- Carries pulses to one electrode of a cuvette that slides in and out: up to 2,500 V, or about 13 A for 5 ms.
- Datum: the first screw on a flat insulating seat. A second screw lies 9 mm behind it. Both are 2.9 mm, in 6.4 mm bosses.
- The aluminium electrode's face is parallel to the seat and 4.75 mm beyond it. Contact is wanted 22.5 mm ahead of the first screw.
- The cuvette arrives from ahead, along the face, and must not catch.
- The opening that bares the electrode is 10 mm high, centred on the screws' line.
- Contact force 2 to 5 N, with some wiping.
- The lead ends in a push-on receptacle for a 4.8 x 0.5 mm tab.
- Occasional saline splashes.
- 2,000 a year, two in each instrument.

One strip can be spring, conductor and terminal at once. Phosphor bronze conducts well and springs well; nickel plating guards it against saline. It is cut from 0.5 mm strip, which also suits the 4.8 mm tab at its rear, and then formed.

The leaf is 8 mm wide, 1 mm clear of the opening above and below. The cuvette lifts it off its seat, so it bends from the edge of the 5.5 mm screw head, 19.75 mm from the nose. Its rate is 3 x 110,000 x 0.083 / 19.75³ = 3.6 N/mm. With its nose 4.75 mm beyond the seat, the leaf would only touch the electrode and press with nothing. So it is formed 1 mm further in, with the nose 5.75 mm beyond the seat, and presses with about 3.6 N. The program draws this free shape. The stress at the head's edge is 3.6 x 19.75 / 0.333 = 210 MPa, modest for spring-hard bronze.

The tip flares away at 35 degrees for 7 mm, so the arriving cuvette lifts the leaf and wipes under its nose. The inside bend radius is 1 mm, twice the thickness, to avoid cracks.

CAD program (FreeCAD, mm):

```python
"""Contact, drawn as formed, before a cuvette lifts its nose."""

import math
import FreeCAD as App
import Part
from FreeCAD import Vector

CUVETTE = 12.5
LEAF_T = 0.5
LEAF_PITCH = 9
LEAF_HOLE = 3.2
LEAF_ROOT = 5
CONTACT_X, CONTACT_Y, CONTACT_W, CONTACT_R, TAB_W, TAB_L = 11, 22.5, 8, 1, 4.8, 7
CONTACT_BITE = 1  # the nose is formed so far beyond the electrode's face, and so presses on it
tan = lambda degrees: math.tan(math.radians(degrees))


def leaf_line(reach, drop, fall, rise, tip, radius, slope=0):
    """A leaf's middle line in XZ: a root on z = 0, a slope, a fall to a nose that lies reach along and drop under the root, and a flared tip."""
    r, lean = radius + LEAF_T / 2, math.radians(rise - fall) / 2
    nose = Vector(reach, 0, r + LEAF_T / 2 - drop) + Vector(math.sin(lean), 0, -math.cos(lean)) * (r / math.cos(math.radians(rise + fall) / 2))
    root = Vector(LEAF_ROOT, 0, LEAF_T / 2)
    knee = root + Vector(1, 0, -tan(slope)) * ((nose - root).dot(Vector(tan(fall), 0, 1)) / (tan(fall) - tan(slope)))
    return [Vector(-LEAF_PITCH - LEAF_ROOT, 0, LEAF_T / 2), *[root] * bool(slope), knee, nose, nose + Vector(1, 0, tan(rise)).normalize() * tip]


def offset_line(points, distance):
    """The corners of a line in XZ, moved sideways by distance."""
    directions = [(b - a).normalize() for a, b in zip(points, points[1:])]
    normals = [Vector(-d.z, 0, d.x) for d in directions]
    return [p + (m + n) * (distance / (1 + m.dot(n))) for p, m, n in zip(points, normals[:1] + normals, normals + normals[-1:])]


def edges_at(shape, corners):
    """The edges across the strip that are centred on the corners."""
    return [e for e in shape.Edges if any(e.CenterOfMass.distanceToPoint(c) < 1e-3 for c in corners)]


CONTACT_LINE = leaf_line(CONTACT_Y, CONTACT_X - CUVETTE / 2 + CONTACT_BITE, 18, 35, 7, CONTACT_R)
points = CONTACT_LINE
radius = CONTACT_R
width = CONTACT_W
tab = TAB_L

top = offset_line(points, LEAF_T / 2)
bottom = offset_line(points, -LEAF_T / 2)
profile = Part.Face(Part.makePolygon(top + bottom[::-1] + top[:1]))
profile.translate(Vector(0, -width / 2, 0))
strip = profile.extrude(Vector(0, width, 0))

# the knee bends down and the nose bends up
strip = strip.makeFillet(radius, edges_at(strip, [bottom[1], top[2]]))
strip = strip.makeFillet(radius + LEAF_T, edges_at(strip, [top[1], bottom[2]]))

for x in (0, -LEAF_PITCH):
    strip = strip.cut(Part.makeCylinder(LEAF_HOLE / 2, 2, Vector(x, 0, -1)))

blade = Part.makeBox(tab, TAB_W, LEAF_T, Vector(points[0].x - tab, -TAB_W / 2, 0))  # takes a 4.8 x 0.5 spade
strip = strip.fuse(blade).removeSplitter()

result = strip
Part.show(result)
```
